The elbow of a robot arm is a cast aluminium barrel with a servo motor inside. One end is open so that the motor can go in, and we need the cover for it.

Take the barrel's machined end face as datum. The barrel is 150 mm across outside and 127 mm inside at the face. It has four M4 threads, 10 mm deep, on a 136 mm circle at 45° to the arm. The motor ends 17 mm inside the face, so nothing presses on the cover. It is in plain view, gets knocked by bowls and tools, and sees oil mist and wash water; the joint is sealed with liquid sealant. It comes off only to service the motor. The elbow swings fast, so keep it light. Yearly need: 400.

This is a light shell that has to survive knocks and match a cast barrel. I cast it in A356, in sand, with the rim up. At 400 a year a pattern is cheap, and sheet metal would dent.

The rim is 150 mm across, flush with the barrel, and the side leans in to 148 mm at the top so that the pattern draws. The cap is 28 mm high with 5 mm walls and a 14 mm round on its outer edge, which turns knocks aside.

On the 136 mm circle, bosses run down inside to the joint, where they are 17.4 mm across. Each has a 4.5 mm hole and a head seat milled 12 mm above the joint. An M4×20 screw then holds 8 mm of thread, and its head lies sunk in the rounded edge. The rim is faced flat for the sealant.

CAD program (FreeCAD, mm):

```python
"""Barrel cap."""

import math

import FreeCAD as App
import Part
from FreeCAD import Vector

STOCK, DRAFT = 3, 1.5  # milling stock on the rim; draft of the bosses, in degrees


def ring(d, count, start=0):
    """Spots on a bolt circle."""
    return [
        App.Placement(Vector(0, 0, 0), App.Rotation(Vector(0, 0, 1), start + 360 * k / count))
        * App.Placement(Vector(d / 2, 0, 0), App.Rotation())
        for k in range(count)
    ]


def at_spots(shape, spots):
    return [shape.transformed(spot.toMatrix()) for spot in spots]


CLEARANCE = {4: 4.5}
COUNTERBORE = {4: 8}

COVER_WALL = 5


def cover_shell(sections, edge, wall=0):
    """A cover's outside, or with wall its room, from diameters at rising heights."""
    (z0, d0), (z1, d1) = sections
    low, high = z0 - wall, z1 - wall
    shell = Part.makeCone(d0 / 2 - wall, d1 / 2 - wall, high - low, Vector(0, 0, low))
    rim = [e for e in shell.Edges if abs(e.CenterOfMass.z - high) < 1e-4]
    return shell.makeFillet(max(edge - wall, 3), rim)


BARREL_D = 150
BARREL_SPOTS = ring(136, 4, 45)
BARREL_CAP = [(-STOCK, BARREL_D), (28, BARREL_D - 2)]


def barrel_cap_outside():
    return cover_shell(BARREL_CAP, 14)


def barrel_cap_room():
    # turned so that the seam of the round wall falls inside a boss
    room = cover_shell(BARREL_CAP, 14, COVER_WALL).rotated(Vector(0, 0, 0), Vector(0, 0, 1), 45)
    boss = Part.makeCone(19 / 2 - 40 * math.tan(math.radians(DRAFT)), 19 / 2, 40, Vector(0, 0, -10))
    return room.cut(at_spots(boss, BARREL_SPOTS))


outside = barrel_cap_outside()
room = barrel_cap_room()
piece = outside.cut(room)

# rim
piece = piece.cut(Part.makeBox(200, 200, 14, Vector(-100, -100, -14)))

# screw seats
seat = Part.makeCylinder(COUNTERBORE[4] / 2, 18, Vector(0, 0, 12))
piece = piece.cut(at_spots(seat, BARREL_SPOTS))

# cap screws
hole = Part.makeCylinder(CLEARANCE[4] / 2, 12 + 0.5)
piece = piece.cut(at_spots(hole, BARREL_SPOTS))

result = piece
Part.show(result)
```
